This part closes the rear of a robot's wrist housing and joins it to the wrist's hinge. Positions are from the hand's axis, seen along it.
- In front: an aluminium tube, 100 mm wide and 50 mm high outside with 3 mm walls, its centre 18 mm left of the axis.
- Behind: two aluminium hinge lugs, 6 mm thick and 40 mm high, with inner faces 12.5 mm either side of the axis.
- Four long M5 screws enter from behind and pull the housing together. They sit 61.5 mm left and 25.5 mm right, each 18 mm above and below, on sealing washers.
- A cable gland, M12 × 1.5 with 8 mm of thread, sits 48 mm left.
- The hinge passes up to 116 N m of pitching moment: the wrist's actuator pushes with up to 1.93 kN on a 60 mm lever.
- Rain must stay out. One per robot, 25 a year.

Tube and lugs are aluminium and the joint must be tight, so I weld a flat 6061 plate between them. It is laser-cut to 104 × 54 mm, 2 mm larger than the tube all round, which gives the seam a ledge to lie on.

The moment hardly bends it. Over the lugs' 40 mm height, 116 N m is a pair of 2.9 kN forces, and the lugs end only 2 mm short of the tube's inner faces. The force passes almost straight into the tube's walls.

What sets the 6 mm thickness is the gland, which screws straight into the plate and finds four turns of thread there. The screws' holes are plain 5.5 mm, drilled, with flat metal round them for the sealing washers. The right-hand washers, 10 mm wide, come within 2 mm of a lug, and a fillet there would lift them and let rain in. So that lug's outer edge must be bevelled 4 mm before welding, and its seam dressed flush beside the washers.

CAD program (OpenSCAD, mm):

```openscad
// Wrist back plate.

$fn = 96;

clear_5 = 5.5;  // ISO 273 medium
sides = [1, -1];  // the screws lie both above and below the axis
back_a = 22;
tube_a = 28;
wrist_tube = [100, 50];
wrist_tube_x = -18;
tie_screws = [for (x = [-61.5, 25.5], s = sides) [x, s * 18]];
wrist_gland = [-48, 0];
gland_thread = [12, 1.5];

module rectangle_rounded(size, r) {
    offset(r = r)
        square([size[0] - 2 * r, size[1] - 2 * r], center = true);
}

module holes(d, points) {
    for (p = points)
        translate(p)
            circle(d = d);
}

linear_extrude(height = tube_a - back_a)
    difference() {
        translate([wrist_tube_x, 0])
            rectangle_rounded([wrist_tube[0] + 4, wrist_tube[1] + 4], 6);
        holes(clear_5, tie_screws);
        holes(gland_thread[0], [wrist_gland]);
    }
```
